Between a robot's elbow and its forearm tube the load path turns a right angle, and this piece carries it, with four wires inside. The elbow's flange, 118.94 mm across, enters 7.5 mm below the plane z = 0, on the elbow's axis x = 0, and needs ten M5 threads on a 105 mm circle, at steps of 30° with the two places on the x axis left empty, and an M2.5 locating thread on the side away from the tube, 5.5 mm below z = 0. The elbow is 125 mm across there. The forearm runs along x at z = −46: first a collar from x = 70 to 82, 80 mm outside, then the tube, both bored to 70.5 mm, the tube for 31 mm. Two 6 mm pins enter the joint from below at x = 91 and 103. Allow for 245 N m in a hard stop and for knocks. One is needed for each of 1,500 arms a year.

The shape runs from a 125 mm circle to an 80 mm one through a quarter turn, and must be hollow. No steel core can be drawn out of that, so I cast it in A356 in a permanent mould around a sand core, which opens at both ends, and machine the two ends.

The wall is 6 mm in the plane of each circle; square to the skin it thins to about 5.5 mm on the outside of the turn. At the elbow it thickens into a ring 22 mm deep with a 92 mm bore. The socket takes 7.5 mm of it; the remaining 14.5 mm holds threads 9.8 mm deep and the drill's run-out. This heavy ring needs its own risers.

At the other end a spigot, 70.35 mm across and 42 mm long, passes the collar and reaches 30 mm into the tube, with 0.15 mm for glue. Its bore is 58.5 mm. 245 N m at its root gives 245,000 / 17,800 = 14 MPa. Two 5.98 mm holes hold the pins tight.

The model, in build123d:

```python
"""Forearm bend."""

from functools import cache
from math import cos, radians, sin
from build123d import *

ELBOW_OFFSET = 123.5
WRIST_2_OFFSET = 102.5
PITCH = {2: 0.4, 2.5: 0.45, 3: 0.5, 4: 0.7, 5: 0.8, 6: 1, 8: 1.25}
COUNTERBORE = {2.5: 5, 3: 6, 4: 7.5, 5: 9.5, 6: 11, 8: 14}
WASHER = {3: (6, 0.5), 5: (10, 1), 6: (12, 1.6)}  # ISO 10673, captive on the coupling screws: 160 MPa on the keyholes' edges
DRILL_POINT = 0.3  # in drill diameters
LEAD_IN = 0.5
BOND = 0.15
DOWEL_GRIP = 0.02
CAST = "aluminium A356"
DIE_CAST = "aluminium A380"
COUPLING_ANGLES = [a for a in range(0, 360, 30) if a % 180]
LOCATING_M = 2.5
SPOT_FACE = 0.1
TIE_Z = 1.5


class SmallKit:
    """Shaft end, brake, encoders, wire tube and board of the wrist modules; heights are above the rear plate"""
    name = "Small"
    shaft_d, shaft_bore, shaft_end, cam_bore, seal_d, seal_w = 15, 10, 10.7, 13, 21, 3
    tube_d, tube_wall, tube_seal_d, steady, steady_d, steady_w = 9, 0.7, 13, "679", 14, 3
    hub_d, hub_t, sleeve_d, sleeve_l, hub_pcd, hub_m, hub_screw_l, hub_sunk = 26, 2, 12, 7, 19, 2.5, 6, 4.5
    encoder_d, encoder_w, reader_l, reader_w, reader_angle, bridge_w = 23, 2.2, 5, 10, 180, 18
    foot_r, foot_t, small_m, small_l = 27, 2.5, 2, 6  # of read head and bridge
    star_d, star_root, star_t, star_bore, disc_d, disc_t, disc_flat, nut_flats, nut_t, tab_w = 30, 25.4, 1.5, 14, 24, 0.8, 6.2, 17, 2, 3
    solenoid, solenoid_pitch, stroke, pin_d, stem_d, stem_l = (15, 8, 10), 8, 2.5, 4, 2.5, 3
    pin_spring = (0.5, 1)  # N with the pin fallen and drawn back; 0.3 throws it in between two teeth at full speed
    hot_pull = (0.8, 2)  # N of the hot coil: pulling the fallen pin, and holding it back
    guide_l, bracket_w, bracket_pitch, bracket_m, bracket_l = 5, 16, 10, 2.5, 16
    board_d, board_flat, board_back, board_hole = 68, 31.5, 25.5, 14
    standoff_angles, standoff_r, standoff_l, stud_l = (35, 157, 214, 325), 23, 17, 4
    leads_r, leads_slot, phase_wire, phase_pitch, power_wire = 21, (9, 5), 1.4, 1.7, 1.7
    # The onward wires: their tie (x, y, the way they run, the span of its slots), and the corners of their slack loop from there to the axis (x, y, height over the board)
    tie, loop = (14, 19, 270, 5.2), ((14, 25.5, TIE_Z), (-2, 29, 6), (0, 0, 8))
    # The mouths of the board's sockets: x, y, height over the board, pitch, and the way they face
    power_in, power_on, power_fused = (28, -3.9, 3.5, 3.5, 0), (10.8, -6, 3.5, 3.5, 90), (16.5, 4.5, 3, 2.54, 90)
    can_in, can_on = (28, 3.9, 2.2, 1.25, 0), (-8, 8.5, 2.2, 1.25, 0)
    motor_plug, brake_plug, encoder_plug = (-14.5, 19.5, 2.5, 3, 180), (-9, -28.5, 3, 2, 270), (-22, 0, 1.5, 1, 180)
    sensor_plug, sensor_riser = (-9.5, 29.3, 1.5, 1, 180), -22


class LargeKit:
    """The same for the shoulder and elbow modules"""
    name = "Large"
    shaft_d, shaft_bore, shaft_end, cam_bore, seal_d, seal_w = 25, 17, 14.6, 22, 32, 4
    tube_d, tube_wall, tube_seal_d, steady, steady_d, steady_w = 15, 1, 21, "6702", 21, 4
    hub_d, hub_t, sleeve_d, sleeve_l, hub_pcd, hub_m, hub_screw_l, hub_sunk = 36, 3, 19, 9, 28, 3, 8, 6.5
    encoder_d, encoder_w, reader_l, reader_w, reader_angle, bridge_w = 32, 3, 8, 14, 190, 28
    foot_r, foot_t, small_m, small_l = 40, 3.5, 3, 8
    star_d, star_root, star_t, star_bore, disc_d, disc_t, disc_flat, nut_flats, nut_t, tab_w = 45, 39, 2, 22, 36, 1, 10, 26, 2.5, 4
    solenoid, solenoid_pitch, stroke, pin_d, stem_d, stem_l = (20, 11, 12), 10, 3, 5, 3, 4
    pin_spring = (1, 2)  # 0.7 is needed at the elbow's full speed
    hot_pull = (1.5, 3.5)
    guide_l, bracket_w, bracket_pitch, bracket_m, bracket_l = 9, 22, 14, 4, 20
    board_d, board_flat, board_back, board_hole = 100, 47, 45.5, 20
    standoff_angles, standoff_r, standoff_l, stud_l = (53, 172, 209, 298), 40, 23, 6
    leads_r, leads_slot, phase_wire, phase_pitch, power_wire = 38.7, (15, 5), 2.6, 3.4, 3.4
    tie, loop = (-27.5, -28.5, 0, 8.6), ((-42, -28.5, TIE_Z), (-42, 10, 16.5), (0, 0, 16.5))
    power_in, power_on, power_fused = (32, -16, 4, 7.2, 0), (-12, -28.5, 7.5, 7.5, 180), (-18.5, -18, 3.5, 3.5, 270)
    can_in, can_on = (43, 8, 2.2, 1.25, 0), (-20.2, -36, 2.2, 1.25, 90)
    motor_plug, brake_plug, encoder_plug = (-30, 21, 4, 6, 180), (-13, -46, 3, 2, 270), (-39, -5, 1.5, 1, 180)
    sensor_plug, sensor_riser = (-18, 41, 1.5, 1, 180), -31.5


class Wrist:
    """J5. A module's origin is where its axis (z, toward the cap) meets that of its side port (x)."""
    name, shell, kit, alloy = "Wrist", "Wrist", SmallKit, DIE_CAST
    harness, onward_wire, lift = "Wrist", SmallKit.power_wire, 0  # the wires through its shaft; how far its board is raised
    barrel_d, neck_d, wall, blend_r = 82, 80, 3.2, 2.5
    port_x, top_z, rim_z, band_w = 46.5, 58, 33, 8
    out = WRIST_2_OFFSET - port_x  # down to the face of the next port
    crease, swoop = 1, 14
    cap_wall, cap_edge, bead, bead_h, ribbed = 2.2, 2.5, 1.3, 3.5, False
    post_angles, post_r, post_m, post_l, recess_d = (60, 180, 300), 33, 3, 25, 8
    flange_d, flange_t, sunk, proud, locating_z = 75, 5, 4.5, 2, 2.2
    coupling_pcd, coupling_m, coupling_l, keyhole_d = 65, 3, 10, 7
    rib, hub_ring_r, mid_ring_r, pocket_r = 3, 15, 27, 1.4
    ledge_bore, ledge_t, mount_pcd, mount_m, mount_l, mount_n = 61, 6, 66, 3, 16, 8
    foot_d, foot_h, ledge_dowel_l, roller_d, collar_bore = 71.5, 10, 12, 3.5, 48
    bearing_t, inner_d, inner_h, pilot_d, flange_pcd, flange_m, flange_l = 7, 50, 10, 26, 36, 4, 12
    gear, spline_d, spline_w, cup_l, spline_pcd, spline_m, spline_l, spline_n = 17, 60, 6.5, 21.4, 54, 3, 12, 16
    boss_d, boss_t, boss_pilot, boss_pcd, boss_m, boss_l, boss_n, dowel_d = 27, 4, 12, 19, 5, 10, 6, 3
    spring, spring_n, spring_set = (23.7, 14.3, 0.4, 0.9), 1, 0.35  # 80 N: the star slips at 0.55 N m, 55 at the joint
    case_d, web_recess, web_t, case_l, cord = 65, 2.5, 9.5, 35, 1
    stator_d, stack, winding, gap_d, rotor_bore, stator_rim = 50, 14, 4, 35, 26, 1.6
    ball, ball_d, ball_w, ball_grip, wave_gap = "6802", 24, 5, 0.01, 1
    wave_turns, wave_t, wave_free, wave_load = 3, 0.25, 1.9, 115
    plate_d, plate_t, plate_pcd, plate_m, plate_l, plate_n = 73, 4.5, 57.5, 3, 10, 4


class Elbow:
    """J3."""
    name, shell, kit, alloy = "Elbow", "Elbow", LargeKit, CAST
    harness, onward_wire, lift = "Elbow", SmallKit.power_wire, 0
    barrel_d, neck_d, wall, blend_r = 127, 125, 4, 3.5
    port_x, top_z, rim_z, band_w = 81, 80, 52, 7.5
    out = 77.5
    crease, swoop = 0.8, 22
    cap_wall, cap_edge, bead, bead_h, ribbed = 3, 3.5, 1.3, 4.5, True
    post_angles, post_r, post_m, post_l, recess_d = (45, 135, 225, 315), 54.5, 4, 40, 10
    flange_d, flange_t, sunk, proud, locating_z = 119, 8.5, 7.5, 1.5, 2
    coupling_pcd, coupling_m, coupling_l, keyhole_d = 105, 5, 18, 11
    rib, hub_ring_r, mid_ring_r, pocket_r = 4, 24, 44, 2.5
    ledge_bore, ledge_t, mount_pcd, mount_m, mount_l, mount_n = 88, 10, 99, 5, 25, 8
    foot_d, foot_h, ledge_dowel_l, roller_d, collar_bore = 109, 15, 18, 5.5, 67
    bearing_t, inner_d, inner_h, pilot_d, flange_pcd, flange_m, flange_l = 11, 74, 14.5, 38, 52, 6, 16
    gear, spline_d, spline_w, cup_l, spline_pcd, spline_m, spline_l, spline_n = 25, 85, 10, 21.8, 75, 4, 16, 16
    boss_d, boss_t, boss_pilot, boss_pcd, boss_m, boss_l, boss_n, dowel_d = 40, 5, 20, 30, 6, 12, 8, 4
    spring, spring_n, spring_set = (34.6, 22.4, 0.5, 1.2), 2, 0.5  # 235 N: the star slips at 2.45 N m, 245 at the joint
    case_d, web_recess, web_t, case_l, cord = 98, 3, 13, 51.5, 1.5
    stator_d, stack, winding, gap_d, rotor_bore, stator_rim = 85, 23, 5.5, 63, 51, 2.2
    ball, ball_d, ball_w, ball_grip, wave_gap = "6805", 37, 7, 0.015, 1.5
    wave_turns, wave_t, wave_free, wave_load = 4, 0.3, 3, 200
    plate_d, plate_t, plate_pcd, plate_m, plate_l, plate_n = 117, 6, 91.5, 3, 12, 4


FORE_TUBE_D = 75
SEAT_WALL = 2.25
SPIGOT_L = 30
LINK_PIN_D = 6
LINK_PINS = (9, 21)
BEND_COLLAR = (8, 4)
BEND_DROP, BEND_REACH, BEND_WALL, BEND_RING_BORE, BEND_RING_T = ELBOW_OFFSET - Elbow.out, 70, 6, 92, 22


def coupling_depth(m): return m.coupling_l - WASHER[m.coupling_m][1] - m.flange_t + 1.6 * PITCH[m.coupling_m]


UP, DOWN = (Align.CENTER, Align.CENTER, Align.MIN), (Align.CENTER, Align.CENTER, Align.MAX)


def polar(r, angle):
    return r * cos(radians(angle)), r * sin(radians(angle))


def broken(corners):
    """An outline of (r, z) from corners (r, z) and chamfered corners (r, z, chamfer)."""
    points = []
    for before, (r, z, *size), after in zip([corners[-1], *corners], corners, [*corners[1:], corners[0]]):
        here = Vector(r, z)
        points += [tuple(here + (Vector(*p[:2]) - here).normalized() * size[0])[:2] for p in (before, after)] if size else [(r, z)]
    return points


def half_section(corners):
    """The sketch that a round piece is revolved from."""
    with BuildSketch(Plane.XZ) as sketch:
        with BuildLine():
            Polyline(*broken(corners), close=True)
        make_face()
    return sketch.sketch


@cache
def tapped_hole(d, depth, point=DRILL_POINT):
    """A blind thread from z = 0 downward, with the tap drill's run-on and point."""
    core, bottom = (d - PITCH[d]) / 2, -depth - 1.6 * PITCH[d]
    with BuildPart() as hole:
        revolve(half_section([(0, 0), (d / 2, 0), (d / 2, -depth), (core, -depth), (core, bottom), (0, bottom - 2 * core * point)]), Axis.Z)
    return hole.part


@cache
def coupling_socket(m):
    """What is machined out of a port to take a keyhole flange: pilot bore, ten threads, and the locating screw's thread at +x. z = 0 is the floor."""
    r = m.flange_d / 2
    with BuildPart() as socket:
        revolve(half_section([(0, 0), (r, 0), (r, m.sunk - 0.3), (r + 0.3, m.sunk), (0, m.sunk)]), Axis.Z)
        with Locations([polar(m.coupling_pcd / 2, a) for a in COUPLING_ANGLES]):
            add(tapped_hole(m.coupling_m, coupling_depth(m)))
        with Locations(Plane((r - 1, 0, m.locating_z), z_dir=(1, 0, 0))):
            Cylinder(LOCATING_M / 2, 5, align=UP)
        with Locations(Plane((m.neck_d / 2 - SPOT_FACE, 0, m.locating_z), z_dir=(1, 0, 0))):
            Cylinder(COUNTERBORE[LOCATING_M] / 2, 4, align=UP)
    return socket.part


def seat_d(tube_d):
    return tube_d - 2 * SEAT_WALL


def spigot_d(tube_d):
    return seat_d(tube_d) - BOND


def pin_holes(d, outside_d, heights, side=-1):
    """Through one wall, on that side of x, with a lead-in."""
    with BuildPart() as holes:
        with Locations([Plane((side * (outside_d / 2 - LEAD_IN), 0, z), z_dir=(side, 0, 0)) for z in heights]):
            Cylinder(d / 2, outside_d / 2, align=DOWN)
            Cone(d / 2, d / 2 + 2 * LEAD_IN, 2 * LEAD_IN, align=UP)
    return holes.part


BEND_SOCKET = Plane((0, 0, -Elbow.sunk), x_dir=(-1, 0, 0), z_dir=(0, 0, 1))
BEND_END = Plane((BEND_REACH, 0, -BEND_DROP), x_dir=(0, 0, 1), z_dir=(1, 0, 0))


def bend_body(wall):
    """Circles that fan through a quarter turn, from the elbow's output (z = 0) to the forearm's collar, and run on 3 past both."""
    big, small = Elbow.neck_d / 2, Wrist.neck_d / 2
    rims = [[Vector(BEND_REACH - (BEND_REACH + side * big) * cos(radians(a)), 0, -(BEND_DROP + side * small) * sin(radians(a))) for side in (-1, 1)] for a in range(0, 91, 18)]
    rims[0] = [p + Vector(0, 0, 3) for p in rims[0]]
    rims[-1] = [p + Vector(3, 0, 0) for p in rims[-1]]
    with BuildPart() as body:
        for inner, outer in rims:
            with BuildSketch(Plane((inner + outer) / 2, x_dir=inner - outer, z_dir=(inner - outer).cross(Vector(0, 1, 0)))):
                Circle((inner - outer).length / 2 - wall)
        loft()
    return body.part


def bend_skin(stock=0):
    with BuildPart() as skin:
        add(bend_body(0))
        split(bisect_by=Plane.XY.offset(stock), keep=Keep.BOTTOM)
        split(bisect_by=BEND_END.offset(stock), keep=Keep.BOTTOM)
        with Locations(BEND_END):
            Cylinder(spigot_d(FORE_TUBE_D) / 2 + stock, sum(BEND_COLLAR) + SPIGOT_L + stock, align=UP)
    return skin.part


def bend_room(prints=5):
    """The sand core: the hollow, less the ring that carries the threads; it runs out at both ends."""
    throat, bore = BEND_DROP - BEND_RING_T - 0.5, seat_d(FORE_TUBE_D) / 2 - BEND_WALL
    with BuildPart() as room:
        add(bend_body(BEND_WALL))
        split(bisect_by=Plane.XY.offset(-BEND_RING_T), keep=Keep.BOTTOM)
        split(bisect_by=BEND_END.offset(-BEND_WALL), keep=Keep.BOTTOM)
        with Locations((0, 0, prints)):
            Cylinder(BEND_RING_BORE / 2, BEND_RING_T + prints + 1, align=DOWN)
        for along, r in ((-2 * BEND_WALL, throat), (-BEND_WALL, throat), (0, bore), (sum(BEND_COLLAR) + SPIGOT_L + prints, bore)):
            with BuildSketch(BEND_END.offset(along)):
                Circle(r)
        loft(ruled=True)
    return room.part


with BuildPart() as part:
    add(bend_skin())
    chamfer(part.edges().sort_by(Axis.X)[-1], 1)
    add(bend_room(), mode=Mode.SUBTRACT)
    with Locations(BEND_SOCKET):
        add(coupling_socket(Elbow), mode=Mode.SUBTRACT)
    with Locations(BEND_END.offset(sum(BEND_COLLAR))):
        add(pin_holes(LINK_PIN_D - DOWEL_GRIP, spigot_d(FORE_TUBE_D), LINK_PINS), mode=Mode.SUBTRACT)

result = part.part
```
